A drone's cargo box slides fore and aft onto the edges of a 2 mm metal tray and hangs there from four of these. Heights are from the box's wooden rim, on which the part stands. The tray's underside is at 8.5 mm, and its straight edges run 62.2 mm from the centreline. The fixing points, M4 threads in the rim, are 66 mm from it.

A loose lid lies between 3 and 6 mm height and must lift off over the part through a 15.6 mm hole. Each one carries up to 80 N in a hard landing and makes a 240 mm stroke at every box change, in grit and rain. We build 25 drones a year, which takes 100 of these parts.

A round part needs no alignment with the tray's edge, so I turn it from 6061-T6 and anodise it against wear. At 15 mm diameter it passes the lid's hole with 0.3 mm all round.

A groove leaves a 7 mm neck, 0.3 mm clear of the tray's edge. The head's underside is at 10.5 mm, on the tray's top face, and the groove is 2.65 mm high, so a 2 mm edge enters with 0.65 mm to spare. Chamfers of 1 mm at the groove's mouth help it find the edge. The head still overlaps the tray by 3.7 mm, 2.7 mm of it flat.

The head is 2.5 mm thick, which makes the part 13 mm high. A 4.5 mm hole runs through for the M4 screw. The neck keeps 22.6 mm² of metal round it. The 80 N acts about 5 mm off the axis, so pull and bending together give about 18 MPa.

The model, in FreeCAD:

```python
"""Runner. Screwed on the rim; its head rides on the tray's edge."""

import FreeCAD as App
import Part
from FreeCAD import Vector

CAGE_T = 2
M4_CLEAR = 4.5
LEAD_IN = 0.3
PLY_T = 3
SEAL_GAP = 3
BOX_GAP = 2.5
RUNNER_D = 15
RUNNER_NECK = 7
RUNNER_HEAD = 2.5
RUNNER_LIFT = 0.65
RUNNER_LEAD = 1
RUNNER_SEAT = SEAL_GAP + PLY_T + BOX_GAP + CAGE_T
RUNNER_H = RUNNER_SEAT + RUNNER_HEAD

runner = Part.makeCylinder(RUNNER_D / 2, RUNNER_H)
runner = runner.makeChamfer(LEAD_IN, [e for e in runner.Edges if isinstance(e.Curve, Part.Circle)])

groove_h = CAGE_T + RUNNER_LIFT
groove_base = Vector(0, 0, RUNNER_SEAT - groove_h)
groove = Part.makeCylinder(RUNNER_D, groove_h, groove_base)
groove = groove.cut(Part.makeCylinder(RUNNER_NECK / 2, groove_h, groove_base))
runner = runner.cut(groove)

rims = [
    e for e in runner.Edges
    if isinstance(e.Curve, Part.Circle)
    and e.Curve.Radius > RUNNER_NECK
    and 1 < e.CenterOfMass.z < RUNNER_H - 1
]
runner = runner.makeChamfer(RUNNER_LEAD, rims)
runner = runner.cut(Part.makeCylinder(M4_CLEAR / 2, RUNNER_H + 2, Vector(0, 0, -1)))

result = runner
Part.show(result)
```
